A prosthetic finger's outer segment is split lengthwise. Design the half on the +z side; the other half meets it at z = 0. Needed: 300 a year.

Datum: middle joint's axis; x to the fingertip at 43 mm, y toward the gripping side.
- A sleeve, 5 mm across and 9.5 long, sits on the axis and must locate both halves.
- The joint bends by 102 degrees between the ears of a fork, 10.1 mm apart. The fork's end lies 11 to 11.8 mm behind the axis, with corners rounded to 3.8 mm. The ears' stop faces lie at x -4.3, y -3.7 to -6.6, from z 2 outward.
- A 2.5 mm pin at (4.8, 5), 9.8 long, carries a pulling link 2.5 mm thick on z = 0. The pin's middle, from z -1.5 to 1.5, is 3 mm across and must be caught between the halves, so that the pin can't slide out.
- A coil spring, 7.3 mm across, fills z ±3.2 round the sleeve; its leg runs to x 6.5 at y -3.3.
- A rubber pad beds on the line (23.5, 9), (29, 6.6), (39, 9.9), (44, 6.2).
- The link pulls with up to 400 N, shared by both halves.
- Neighbouring fingers leave 8 mm from z = 0.

Splitting the segment lets sleeve, spring, pin and link be laid in and closed over. PA12 powder printing makes the curved outside, the spring room and the hollow together, without tooling for 300 a year.

The pin bears in a lug from z 1.55 to 4.75. Half the pull, 200 N on 2.5 x 3.2 mm, is 25 MPa. The tongue ends at 4.75 mm, 0.3 mm inside the ear. A horn below the joint meets the ear's stop when the finger is straight.

The sleeve locates the halves at one end, and a 2 mm peg near the tip at the other. Three 1.6 mm tapping screws close them, with heads sunk in this half. The sleeve and pin holes are printed 0.6 mm small and reamed with the halves screwed together, so they line up.

The outside is at most 6.7 mm from the split. The fingertip has a fixed bend, marked by a shallow crease at x 21, so the pad faces the thumb. A pocket from x 13 to 26 saves weight.

The part in FreeCAD (millimetres):

```python
"""Finger outer upper."""

import math
import FreeCAD as App
import Part
from FreeCAD import Vector

MEDIUM_OUTER = 43
CRANK = (4.8, 5)  # the pulling link's pin, from the middle joint's axis: the outer segment turns 1.14 times as far as the first
LOAD_PIN_D = 2.5
NYLON_TIGHT = 0.05
NYLON_FREE = 0.03
SLOT_HALF = 1.55
TONGUE_HALF = 4.75
SPRING_ROOM = 3.3
HORN_GAP = 2
TONGUE_R = 4.3
SPRING_WIRE = 0.7
SPRING_R = 3.3
SLEEVE_D, PEG_D, PEG_LENGTH = 5, 2, 1.6  # the middle joint's bronze sleeve, and the pegs between two halves
CREASE_WIDE, CREASE_DEPTH = 0.8, 0.25
SHELL_SCREW_D, SHELL_SCREW_SEAT = 1.6, 1.7


def outline(corners, z=0):
    """A closed face through corners: (x, y), or (x, y, radius)."""
    points = [Vector(corner[0], corner[1], z) for corner in corners]
    bends = []
    for k, corner in enumerate(corners):
        p = points[k]
        if len(corner) == 2:
            bends.append((p, p, []))
            continue
        radius = corner[2]
        a = (points[k - 1] - p).normalize()
        b = (points[(k + 1) % len(points)] - p).normalize()
        angle = a.getAngle(b) / 2
        start = p + a * (radius / math.tan(angle))
        end = p + b * (radius / math.tan(angle))
        middle = p + (a + b).normalize() * (radius / math.sin(angle) - radius)
        bends.append((start, end, [Part.Arc(start, middle, end).toShape()]))
    edges = []
    for k, (start, end, arc) in enumerate(bends):
        edges += [Part.makeLine(bends[k - 1][1], start), *arc]
    return Part.Face(Part.Wire(edges))


def both_ways(corners, reach):
    """A prism that reaches equally far to each side of z = 0."""
    return outline(corners, -reach).extrude(Vector(0, 0, 2 * reach))


def section_of(profile):
    """The half section of a turned piece from its corners (radius, z)."""
    return outline(profile).rotated(Vector(0, 0, 0), Vector(1, 0, 0), 90)


def hole(at, d, z0, z1):
    """A cylinder of d along z, from z0 to z1."""
    return Part.makeCylinder(d / 2, z1 - z0, Vector(at[0], at[1], z0))


def cross_hole(at, half, d):
    """A hole along z through a piece that reaches half to each side."""
    return hole(at, d, -half - 0.2, half + 0.2)


def spline(points, first, last):
    """A cubic curve through points at unit steps, with its first and last derivatives."""
    n = len(points) - 1
    poles = [points[0], points[0] + first / 3, *points[1:-1], points[-1] - last / 3, points[-1]]
    for _ in range(40):  # settles the inner poles
        for i in range(1, n):
            before, after = poles[i], poles[i + 2]
            if i == 1:
                poles[i + 1] = (points[i] * 12 - before * 3 - after * 2) / 7
            elif i == n - 1:
                poles[i + 1] = (points[i] * 12 - before * 2 - after * 3) / 7
            else:
                poles[i + 1] = (points[i] * 6 - before - after) / 4
    curve = Part.BSplineCurve()
    curve.buildFromPolesMultsKnots(poles, [4] + [1] * (n - 1) + [4], [float(k) for k in range(n + 1)], False, 3)
    return curve.toShape()


def section(x, y0, y1, z0, z1, n, mid):
    """The outline across X at x: y0 to y1 wide at height mid, z0 to z1 high. n: 2 an ellipse, 6 nearly square. Across is z, height is y."""
    y, half, edges = (y0 + y1) / 2, (y1 - y0) / 2, []
    for high, way in ((z1 - mid, 1), (z0 - mid, -1)):
        fine = []
        for k in range(401):
            t = k * math.pi / 400
            rise = abs(math.sin(t)) ** (2 / n) if 0 < k < 400 else 0
            across = way * math.copysign(abs(math.cos(t)) ** (2 / n), math.cos(t))
            fine.append(Vector(x, mid + high * rise, -(y + half * across)))
        run = [0]
        for a, b in zip(fine, fine[1:]):
            run.append(run[-1] + (b - a).Length)
        points, i = [fine[0]], 0
        for k in range(1, 12):
            s = run[-1] * k / 12
            while run[i + 1] <= s:
                i += 1
            points.append(fine[i] + (fine[i + 1] - fine[i]) * ((s - run[i]) / (run[i + 1] - run[i])))
        points.append(fine[-1])
        rate = Vector(0, way * run[-1] / 12, 0)
        edges.append(spline(points, rate, rate * -1))
    return Part.Wire(edges)


def domed(row, depth):
    """Rows that close a body's last row in a dome."""
    x, y0, y1, z0, z1, n, mid = row
    return [(x - depth * (1 - math.sqrt(1 - f * f)), y0 * f, y1 * f, mid + (z0 - mid) * f, mid + (z1 - mid) * f, n, mid) for f in (1, 0.99, 0.97, 0.93, 0.87, 0.8, 0.7, 0.6, 0.5, 0.4, 0.3, 0.2, 0.12)]


def even(rows, count):
    """Rows at even steps, on curves that pass through the given ones and never overshoot them."""
    steps = [math.hypot(b[0] - a[0], max(abs(v - u) for u, v in zip(a[1:5], b[1:5]))) for a, b in zip(rows, rows[1:])]
    rates = [[(v - u) / h for u, v in zip(a, b)] for a, b, h in zip(rows, rows[1:], steps)]
    slopes = [rates[0], *([2 * p * q / (p + q) if p * q > 0 else 0 for p, q in zip(a, b)] for a, b in zip(rates, rates[1:])), rates[-1]]
    out = []
    for i in range(count):
        s, k = i * sum(steps) / (count - 1), 0
        while k < len(steps) - 1 and s > steps[k]:
            s, k = s - steps[k], k + 1
        t, h = s / steps[k], steps[k]
        out.append([(1 + 2 * t) * (1 - t) ** 2 * a + t * (1 - t) ** 2 * h * p + t * t * (3 - 2 * t) * b + t * t * (t - 1) * h * q for a, b, p, q in zip(rows[k], rows[k + 1], slopes[k], slopes[k + 1])])
    return out


def body(rows, dome, count=20):
    """A smooth solid through rows, closed in a dome."""
    rows = [*rows[:-1], *domed(rows[-1], dome)]
    return Part.makeLoft([section(*r) for r in even(rows, count)], True, False, False, 8)


SPRING_BED = -SPRING_R - SPRING_WIRE / 2  # where the spring's legs lie in both segments


def outer_rows(length):
    full = 2.7
    return [(-5.5, -5.6, 5.6, -7, 5, full, -0.8), (7, -6.6, 6.6, -6.4, 5.2, full, -0.4), (length - 22, -6.7, 6.7, -5.6, 5.8, full, 0.2), (length - 17.5, -6.7, 6.7, -4.8, 7.8, full, 1.5),
            (length - 13.5, -6.5, 6.5, -2.4, 10.2, full, 3.9), (length - 10, -6.4, 6.4, 0.6, 11.8, full, 6.2), (length, -6.1, 6.1, 3.2, 12.8, full, 8.2)]


def outer_body(length):
    return body(outer_rows(length), dome=5.5, count=32)


def crease(x, y0, y1, z0, z1, n, mid):
    """A groove round a body at one of its rows."""
    outside, floor = [Part.Face(section(x, y0 - out, y1 + out, z0 - out, z1 + out, n, mid)).extrude(Vector(CREASE_WIDE, 0, 0)) for out in (1, -CREASE_DEPTH)]
    return outside.cut(floor)


PAD_BED = ((-19.5, 9), (-14, 6.6), (-4, 9.9), (1, 6.2))  # from the finger's tip, round which the rubber runs


def pad_zone(tip):
    """What the rubber pad takes of a finger, seen from the side."""
    return [(tip + x, y) for x, y in (*PAD_BED, (PAD_BED[-1][0], 16), (PAD_BED[0][0], 16))]


def outer_screws(length):
    return [(10, -2.4), (length - 14, 2.2), (length - 5, 7.2)]


def outer_holes():
    return [cross_hole((0, 0), TONGUE_HALF, SLEEVE_D - NYLON_TIGHT), cross_hole(CRANK, TONGUE_HALF, LOAD_PIN_D + NYLON_FREE)]


def peg(at):
    """It stands on the half on the +z side, and locates it in the other. Its end is chamfered."""
    tip = Part.makeCone(PEG_D / 2 - 0.2, PEG_D / 2, 0.2, Vector(*at, -PEG_LENGTH))
    return tip.fuse(hole(at, PEG_D, 0.2 - PEG_LENGTH, 0))


def shell_screw_holes(spots):
    """Head recess and clearance in the half on the +z side."""
    return [h for at in spots for h in (hole(at, 3.3, SHELL_SCREW_SEAT, 14), hole(at, SHELL_SCREW_D + 0.4, -1, 3))]


length = MEDIUM_OUTER

facet_end = min(17, length - 21)

# for the pulling link; its rim is eased to pass the fork's round end
lug = outline([(-3, 0), (6, -1), (9.8, 4.4, 3), (5.4, 10, 3.2), (-3, 3)]).extrude(Vector(0, 0, TONGUE_HALF))
rim = section_of([(0, 0), (10.8, 0), (10.3, 3, 4), (8.4, TONGUE_HALF), (0, TONGUE_HALF)])
lug = lug.common(rim.revolve(Vector(0, 0, 0), Vector(0, 0, 1), 360))

half = outline([(-TONGUE_R, -6.4, 0.8), (-1, -6.8), (-1, -9), (length + 2, -9), (length + 2, 16), (3, 16), (0, 4.6), (-TONGUE_R, 2.6, 3)]).extrude(Vector(0, 0, 8))
half = half.common(outer_body(length))
half = half.cut(both_ways([(8, 4), (facet_end + 1, 5.6), (facet_end + 1, 9), (8, 9)], 8))  # shield-shaped facet
half = half.cut(outline([(-8, -10), (-0.4, -10), (0.6, -5), (4.2, -3, 3), (9.6, 5.5), (9.6, 14), (-8, 14)], TONGUE_HALF).extrude(Vector(0, 0, 5)))  # flat for the ear
half = half.fuse(lug).removeSplitter()
half = half.cut(crease(*outer_rows(length)[2]))  # where the finger's last bend begins
half = half.cut(both_ways(pad_zone(length), 9))
half = half.cut(both_ways([(-8, -1), (4, -1), (7.9, 2.6), (8.6, 14), (-8, 14)], SLOT_HALF))

# room for the spring
room = both_ways([(-8, SPRING_BED - 0.4), (0, SPRING_BED - 0.4), (2, SPRING_BED), (7.2, SPRING_BED), (7.2, -0.6), (3.5, 0.9), (0, 4), (-8, 4)], SPRING_ROOM)
room = room.fuse(hole((0, 0), 2 * (0.4 - SPRING_BED), -SPRING_ROOM, SPRING_ROOM)).removeSplitter()
half = half.cut(room)

half = half.cut(both_ways([(-8, -10), (1, -10), (1, 0), (-8, 0)], HORN_GAP))  # notch between the horns
half = half.cut(both_ways([(13, -3.8, 1), (length - 17, -2.8, 1), (length - 17, 3.8, 1), (13, 3.2, 1)], 4.4))  # hollow
half = half.cut(hole(CRANK, LOAD_PIN_D + 1, TONGUE_HALF, 9))
for h in outer_holes() + shell_screw_holes(outer_screws(length)):
    half = half.cut(h)
half = half.fuse(peg((length - 9.5, 4.7))).removeSplitter()

result = half
Part.show(result)
```
